- Keeps rain from running under the round metal cap at the foot of a robot's camera pedestal. It shows, and is to be a red band.
- Datum: pedestal axis, and the top of the plastic boss below, mm. The boss is flat out to radius 125. Its edge is then rounded with radius 10 and runs into a flank that slopes outward, by 15 in 67 of height.
- The cap's rim is 2 thick, between radius 127 and 129, and stops 9 above the boss at its outer edge, 8.6 at its inner one.
- Screw heads on the boss reach out to radius 103.
- The boss is a moulding and not quite flat. Sun, rain, 60 °C. 150 a year.

The seal has to follow an uneven boss and stay soft for years in the sun, so it is silicone, pressed in a simple two-part mould and coloured through.

The ring is 11 high under a rim that stops at 9 outside and 8.6 inside, so the rim sinks in by 2 to 2.4. That takes up the boss's unevenness. The bore is 242, well outside the screw heads, and it puts the inner 4 mm of the ring on the boss's flat top. Under the rim the boss has already fallen away by 0.2 to 0.8 through its rounded edge. The squeeze closes that first and still leaves more than 1 mm.

Outside it measures 265 at the base and 261 at the top, so a red band shows all round the rim. The slope also frees it from the mould, and the outer edges are rounded by 1. At the front a small pointed tab lies down the boss's flank.

The model, in CadQuery:

```python
"""Red ring. Seals the cap to the shell, with a tab at the front."""

import cadquery as cq

RING_H = 11

profile = (
    cq.Sketch()
    .polygon([(121, 0), (132.5, 0), (130.5, RING_H), (121, RING_H), (121, 0)])
    .vertices("not <X")
    .fillet(1)
    .reset()
)
ring = cq.Workplane("XZ").placeSketch(profile).revolve(360, (0, 0, 0), (0, 1, 0))

tab_outline = (
    cq.Sketch()
    .polygon([(-17, 4), (0, -20), (17, 4), (-17, 4)])
    .vertices("<Y")
    .fillet(5)
    .reset()
)
tab = (
    cq.Workplane("XZ")
    .polyline([(131, 3), (134, -5), (137, -18), (139, -18), (135.5, -3)])
    .close()
    .revolve(360, (0, 0, 0), (0, 1, 0))
    .intersect(cq.Workplane("XZ", origin=(0, 150, 0)).placeSketch(tab_outline).extrude(50))
)

result = ring.union(tab)
```
